- A slit tube lays a curtain of coolant on the wire web of a saw. It surrounds a fixed feed pipe and is drawn off forward for cleaning. This part closes the tube's rear end round the pipe and carries that end on it.
- Datum: the tube's rear end.
- Tube: stainless steel, 35 mm outside and 31 mm inside. The part stays on it for good.
- Slit: 0.5 mm wide and 430 mm long on the inside; it begins 17 mm from the datum and must stay free.
- Feed pipe: 25 mm outside. The tube slides along it and is turned on it to aim the curtain.
- Behind the datum, 28 mm are free up to the chamber wall.
- Pressure: up to 2 bar inside. A small leak into the chamber does no harm.
- Medium: water with additive and fine abrasive swarf.
- Yearly need: 80.

The ring must slide on the pipe every time the tube is cleaned, and a small leak is allowed. A close plain bore therefore does the work, with no rubber seal for the swarf to wear. It is turned and bored from 304 bar, which welds to the stainless tube and does not rust.

- **Bore 25.2 mm:** 0.1 mm of play all round. That gap has an area of about 8 mm² against 0.5 × 430 = 215 mm² for the slit, so roughly 4% of the coolant escapes there. The bore is 9 mm long and carries the tube's end.
- **Spigot:** 30.9 mm across and 6 mm long. It centres the ring in the tube for welding and ends 11 mm before the slit.
- **Rim:** 35 mm across and 3 mm thick, flush with the tube, so the weld runs round an open seam.
- **Load:** 2 bar on the ring-shaped space, 0.2 × 264 mm², pushes with only 53 N.

CAD program (OpenSCAD, mm):

```openscad
// Spray ring.

$fn = 96;

SPRAY_D = 25;
CURTAIN_D = 35;

SPRAY_CAP_T = 3;
SPRAY_RING_BORE = SPRAY_D + 0.2;

// Revolves a closed outline of (diameter, z) about z.
module turned(profile) {
    rotate_extrude()
        polygon([for (p = profile) [p[0] / 2, p[1]]]);
}

// Welded into the slit tube, it slides on the feed pipe.
module spray_end(bore) {
    turned([
        [bore, -SPRAY_CAP_T],
        [CURTAIN_D, -SPRAY_CAP_T],
        [CURTAIN_D, 0],
        [CURTAIN_D - 4.1, 0],
        [CURTAIN_D - 4.1, 6],
        [bore, 6]
    ]);
}

spray_end(SPRAY_RING_BORE);
```
